Two tray posts stand on this deck, which tops a serving robot's base. Datum: its centre over the axle, x across, y rearward. Covers leave x ±209, y −223 to 238, corners 86 mm in radius.

It rests on M8-threaded pillars at (±190, ±106) and 8.8 mm spigots at (±125, 55). Post feet bolt down with M8 at x ±149 and ±173, y −40 and 56, with no access below. They bring 650 N, and a further 250 N with 61 N·m when someone leans on a tray. Cases hang on M4 screws at (±69, 132 and 192) and (±54, −162 and −102). M4 screws enter from above at (±110, −197), (±188, −72), (±110, 212), (±188, 85), (±118, −8 and 28), (0 and ±84, −104 and 110) and (±22, −149).

Hands reach boards below through the middle, 180 × 170 at least. A camera 72 wide dips through, back to y −188. Ahead of it the sensor bezel, 95 wide, dips 3 mm below the deck's top, back to y −214. Make 1,500 yearly.

The posts' moment and weight both load the deck. Shared by two feet with bolts 96 mm apart, 61 N·m gives 61 / 2 / 0.096 = 320 N per pair of bolts, or 160 N each. That is small for an M8, but the plate must also bear it in bending. Each pair carries 225 N of the 900 N as well, so the front pair presses with 225 + 320 = 545 N and the rear pair lifts with 95 N. Over the 212 mm between pillars, the front one bears (545 × 146 − 95 × 50) / 212 = 353 N, and 66 mm from it the plate takes 23 N·m. There its 108 mm, less two 10.6 mm holes, have a section modulus of 87 × 5² / 6 = 362 mm³. That gives 64 MPa against a yield of 235, so 5 mm S235 serves.

Five millimetres holds only four turns of an M8 thread, and nobody can hold a nut below. So the foot bolts get weld nuts, whose collars sit in 10.6 mm holes. The M4 holes for covers and camera are simply tapped, and the hanging cases have 4.5 mm clearance holes.

The plate is laser-cut in one piece, 412 mm wide. A 196 × 184 mm window gives access to the boards and still leaves 108 mm of steel on each side for the feet. At the front a notch 120 mm wide runs back to y = −185 and clears the camera by 3 mm. Four further openings of 66 × 40 mm lie toward the corners. The deck is powder-coated after the nuts are welded on, with all threads and the two 9 mm holes plugged: 0.08 mm of powder on the wall would leave the 8.8 mm spigots only 0.04 mm of play.

The part in CadQuery (millimetres):

```python
"""Deck."""

import cadquery as cq

HALF_WIDTH, FRONT, REAR = 211, 225, 240
BOW, CORNER = 1100, 88  # radii of the ends and of the corners
NOTCH_TOP = 126
HATCH_PITCH = (168, 214)
PLATE = 5
DECK_PILLAR = (190, 106)
FRONT_CUPS, REAR_CUPS = [(110, -197), (188, -72)], [(110, 212), (188, 85)]
LID_SCREW_X = 118
LID_SCREW_PITCH = 36
FOOT_Y = 8
FOOT_BOLTS = [(x, FOOT_Y + y) for x in (149, 173) for y in (-48, 48)]
WELD_NUT_PILOT = 10.5
CARRIER_X = 125
ROD_Y = 55
ROD_SEAT = 9
DRIVE, DRIVE_Y, COMPUTER, COMPUTER_Y = (150, 97, 31), 162, (120, 90, 28), -132
DECK_WINDOW, DECK_WINDOW_Y, DECK_WINDOW_R = (196, 184), 3, 15  # boards, fuses and plugs are reached through it
CAMERA_FOOT = (22, -149)
CAMERA_NOTCH = -185
POST_Y = 10
SIDES = (-1, 1)


def both(points):
    """Each point, and its twin on the other side."""
    return [(s * p[0], *p[1:]) for p in points for s in SIDES]


def four(x, y):
    return both([(x, -y), (x, y)])


def plan(grow=0.0):
    """Plate with the outline of the base: straight flanks, bowed ends and round corners."""
    outline = cq.Workplane("XY").rect(2 * (HALF_WIDTH + grow), BOW).extrude(PLATE)
    for y in (BOW - FRONT, REAR - BOW):
        outline = outline.intersect(cq.Workplane("XY").center(0, y).circle(BOW + grow).extrude(PLATE))
    return outline.edges("|Z").fillet(CORNER + grow)


LID_SCREWS = both([(LID_SCREW_X, POST_Y + s * LID_SCREW_PITCH / 2) for s in SIDES])
HATCH_HOLES = four(HATCH_PITCH[0] / 2, HATCH_PITCH[1] / 2) + [(0, s * HATCH_PITCH[1] / 2) for s in SIDES]
HATCH_SCREWS = [(x, y + DECK_WINDOW_Y) for x, y in HATCH_HOLES]


def windows(points, width, height, radius):
    """Upright rectangular cutters with round corners."""
    return cq.Workplane("XY").pushPoints(points).rect(width, height).extrude(PLATE).edges("|Z").fillet(radius)


def around(centres, dx, dy):
    """A rectangular pattern about each centre; a pitch of 0 leaves a single row."""
    return [(x + i, y + j) for x, y in centres for i in sorted({-dx / 2, dx / 2}) for j in sorted({-dy / 2, dy / 2})]


DRIVE_SCREWS, COMPUTER_SCREWS = around([(0, DRIVE_Y)], DRIVE[0] - 12, 60), around([(0, COMPUTER_Y)], COMPUTER[0] - 12, 60)
CUP_SCREWS = both(FRONT_CUPS + REAR_CUPS)
RODS = both([(CARRIER_X, ROD_Y)])

deck = (
    plan(-5)
    .cut(windows([(0, DECK_WINDOW_Y)], *DECK_WINDOW, DECK_WINDOW_R))
    .cut(windows([(0, CAMERA_NOTCH - 60 / 2)], NOTCH_TOP - 6, 60, 4))
)
for point in four(135, 160):
    deck = deck.cut(windows([point], 66, 40, 12))

holes = ((four(*DECK_PILLAR), 9.5), (both(FOOT_BOLTS), WELD_NUT_PILOT + 0.1), (RODS, ROD_SEAT), (DRIVE_SCREWS + COMPUTER_SCREWS, 4.5),
         (CUP_SCREWS + LID_SCREWS + HATCH_SCREWS + both([CAMERA_FOOT]), 4))
for points, d in holes:
    deck = deck.cut(cq.Workplane("XY").pushPoints(points).circle(d / 2).extrude(PLATE))

result = deck
```
